A gel tank must turn on its base so that a seated user can load both sides. This part carries it. Positions are from the turning axis.

- Base: PVC plate, 392 x 182 x 12 mm. Its central 10 mm bore opens below into a recess 20 mm across and 6.6 mm deep.
- Tank: flat underside with two pegs, 10 mm across and 5 mm long, 54 mm either side of the axis along its length. It lifts off for emptying.
- Four tank feet, 19 mm across, reach 9.5 mm below that underside at 149 mm along and 52 mm across. They must clear the base.
- The filled tank weighs about 5 kg. Pushing down with 40 N on its lead sockets, 164 mm along and 16 mm across, must not rock it.
- It turns all the way round by hand and stays where it is left.
- Buffer splashes, 4 to 45 °C.
- 2,000 a year.

Friction has to hold the tank, yet let a hand turn it. Acetal sliding on the PVC base does both; a ball bearing would let the tank drift.

The push on the sockets sets the outline. A round 130 mm disc carries the tank out to 64 mm, so it would rock at 49 x 64 / (165 - 64) = 31 N. Two arms, 40 mm wide and reaching 89 mm, raise this to 49 x 86 / (165 - 86) = 53 N. They stay 2 mm inside the base's long sides.

At 10.5 mm high, the disc keeps the feet 1 mm off the base. Its spigot reaches 0.6 mm past the 5.4 mm bore, so a screw and washer tighten against the spigot and leave the base free. Two 10.3 mm holes take the pegs.

It is injection moulded, open below, with a 3 mm top, a 2.5 mm rim and three ribs 1.8 mm wide. Solid acetal 10.5 mm thick would sink and warp.

The model, in CadQuery:

```python
"""Turntable disc. Turntable disc: its rim runs on the base, and its friction holds the cell where it is left."""

import math

import cadquery as cq

DRAFT, LEAN = 1, 0.6  # mould draft in degrees: of the outline, of the ribs
WALL, THIN, RIB = 3, 2.5, 1.8
PLAY = 0.3
SIDES = (1, -1)
DISC_D, DISC_T = 130, 10.5
ARM_X, ARM_WIDTH = 89, 40
SPIGOT_D = 10
SPIGOT_L = 6
KEY_X = 54
KEY_D = 10


def level(h, way=1):
    """A level plane that looks up (1) or down (-1)."""
    return cq.Plane(origin=(0, 0, h), xDir=(1, 0, 0), normal=(0, 0, way))


def disc_outline(inset):
    radius = DISC_D / 2 - inset
    half = ARM_WIDTH / 2 - inset
    tip = ARM_X - inset
    end = ARM_X - ARM_WIDTH / 2
    root = math.sqrt(radius**2 - half**2)
    return (
        cq.Workplane("XY")
        .moveTo(root, -half)
        .lineTo(end, -half)
        .threePointArc((tip, 0), (end, half))  # arms along the tank's length, which stay on the base at every angle
        .lineTo(root, half)
        .threePointArc((0, radius), (-root, half))
        .lineTo(-end, half)
        .threePointArc((-tip, 0), (-end, -half))
        .lineTo(-root, -half)
        .threePointArc((0, -radius), (root, -half))
        .close()
    )


under = DISC_T - WALL
disc = disc_outline(0).extrude(DISC_T, taper=DRAFT)
disc = disc.cut(disc_outline(THIN).extrude(under, taper=DRAFT))
disc = disc.faces(">Z").edges().fillet(1)

for angle in (30, 90, 150):  # ribs
    rib = (
        cq.Workplane(level(under, -1))
        .transformed(rotate=(0, 0, angle))
        .rect(DISC_D - WALL, RIB)
        .extrude(WALL, taper=LEAN)
    )
    disc = disc.union(rib)

foot = cq.Vector(0, 0, -SPIGOT_L)
spigot = cq.Solid.makeCone((SPIGOT_D - 0.4) / 2, (SPIGOT_D - 0.1) / 2, SPIGOT_L + under, foot)
bore = cq.Solid.makeCone(1.95, 1.8, SPIGOT_L + under, foot)
disc = disc.union(cq.Workplane(obj=spigot)).cut(cq.Workplane(obj=bore))

keys = (
    cq.Workplane(level(under))
    .pushPoints([(i * KEY_X, 0) for i in SIDES])
    .circle((KEY_D + PLAY) / 2)
    .extrude(WALL)
)

result = disc.cut(keys)
```
